This upright plate on a small walking robot's foot takes the ankle's driving torque, 0.18 N m with the servo stalled, from an 18 mm disc that lies against its front face and passes it into the sole. Measured from the ankle axis, the sole's top is 15 mm below and runs from 10 mm inward to 30 mm outward; it is 3 mm thick, with five 3.2 mm square through-mortises centred 7 and 1 mm inward and 5, 11 and 17 mm outward, and a servo horn's 7 mm hub turns with the foot on the axis itself. The plate stands in the 3.3 mm between the servo's cover and the horn's arm, stays clear of the body's floor 36.5 mm above the axis as the foot turns 90° each way, and is needed 600 times a year for dry indoor use.

The 3.3 mm space suits 3 mm birch plywood, which leaves 0.3 mm to the servo's cover. It is laser-cut, so the outline, bore and tenons come from one pass without tooling.

The bore is 7.2 mm, an easy fit on the 7 mm hub. The plate rises 10 mm above the axis and reaches 10 mm inward, so the 18 mm disc lies wholly on it, with 1 mm to spare at both edges. Outward, the plate is 30 mm wide at the sole and slopes back to a 15 mm top edge, 1.6 mm clear of the disc.

Five 3 mm tenons are glued into the sole and end flush with its underside. The outer two are 24 mm apart, so the torque pulls on them with about 0.18 / 0.024 = 8 N. The farthest corner is 26 mm from the axis, well inside the 36.5 mm to the floor.

The part in CadQuery (millimetres):

```python
"""Front bracket."""

import cadquery as cq


def row(count, pitch, middle=0.0):
    """Evenly spaced places about a middle."""
    return [middle + (k - (count - 1) / 2) * pitch for k in range(count)]


T = 3  # birch plywood
PLAY = 0.2  # notches and mortises are this much wider than their fingers, for the glue
ANKLE_IN, ANKLE_UP = 10, 15  # from the sole's inner edge and top face
BRACKET_W, BRACKET_H, BRACKET_TOP, BRACKET_SHOULDER = 30, 25, 15, 10
BRACKET_TENONS = row(5, 2 * T, BRACKET_W / 2 - ANKLE_IN)
HUB_D = 7


def bracket(bore):
    inner, outer, low, high = -ANKLE_IN, BRACKET_W - ANKLE_IN, -ANKLE_UP, BRACKET_H - ANKLE_UP
    return (
        cq.Workplane("XY")
        .polyline([(inner, low), (outer, low), (outer, low + BRACKET_SHOULDER), (inner + BRACKET_TOP, high), (inner, high)])
        .close()
        .moveTo(0, 0)
        .circle(bore / 2)
        .extrude(T)
        .pushPoints([(x, low - T / 2) for x in BRACKET_TENONS])
        .rect(T, T)
        .extrude(T)
    )


result = bracket(HUB_D + PLAY)  # takes the SG90 horn's hub
```
